The pivot shaft of a hand shear is held in front of a beam's web by this part. Distances run forward from its 88 mm round seat on the web. The shaft is 24.96 mm thick up to 39 mm, then M16 with nuts on a 54 mm washer, which must clamp this part and not the shaft's shoulder. A 34 mm collar on the shaft bears against its rear face. A key 8 × 7 × 22, centred at 19.5 mm and standing 3 mm proud, passes 49 N m. Three M6 screws come from behind on a 66 mm circle and reach 18 mm in. The beam's flange lies 49 mm above the axis. A spring pulls the part against the web with 11.6 kN, and the shaft brings up to 9 kN across when the lever is pulled against its stop. One per machine, 1,000 a year.

It is a round part with a seat that must be square to its bore, so it is turned from S235 bar, with bore and seat cut in one chucking.

The flange is 85 mm across, which fits the 88 mm seat and clears the beam's flange by 6.5 mm. It is 24 mm thick, so the three M6 threads hold the screws over their full 18 mm, three diameters. A 52 mm boss brings the length to 40 mm. That is 1 mm more than the shaft's seat, so the nuts press on the housing and draw the collar tight.

The bore is 25 mm, 0.04 over the shaft. The keyway, 8.06 wide and 3.3 deep, is broached right through. 49 N m at 12.5 mm radius is 3.9 kN, and on the key's straight flank of 3 × 14 mm that makes 93 MPa, which S235 carries. The flange's front edge and the corner at the boss have 2 mm radii.

The model, in OpenSCAD:

```openscad
// Housing.

$fn = 128;

M6 = 6;
FLANGE_D = 85;
FLANGE_T = 24;
BOSS_D = 52;
HOUSING_L = 40;
HOUSING_ROUND = 2;
BOLT_R = 33;
BOLT_AS = [0, 120, 240];
BORE = 25;
KEY_W = 8;
KEYWAY = 3.3;
KEYWAY_W = KEY_W + 0.06;  // D10: the hubs slide over their keys

eps = 0.1;

function arc(x, y, r, from, to, steps = 24) =
    [for (i = [0 : steps])
        let (a = from + (to - from) * i / steps)
        [x + r * cos(a), y + r * sin(a)]];

module body() {
    rotate_extrude()
        polygon(concat(
            [[0, 0], [FLANGE_D / 2, 0]],
            // rim of the flange
            arc(FLANGE_D / 2 - HOUSING_ROUND, FLANGE_T - HOUSING_ROUND, HOUSING_ROUND, 0, 90),
            // foot of the boss
            arc(BOSS_D / 2 + HOUSING_ROUND, FLANGE_T + HOUSING_ROUND, HOUSING_ROUND, 270, 180),
            [[BOSS_D / 2, HOUSING_L], [0, HOUSING_L]]
        ));
}

module keyway() {
    translate([0, -KEYWAY_W / 2])
        square([BORE / 2 + KEYWAY, KEYWAY_W]);
}

difference() {
    body();

    translate([0, 0, -eps])
        linear_extrude(HOUSING_L + 2 * eps)
            union() {
                circle(d = BORE);
                keyway();
            }

    for (a = BOLT_AS)
        rotate([0, 0, a])
            translate([BOLT_R, 0, -eps])
                cylinder(d = M6, h = FLANGE_T + 2 * eps);
}
```
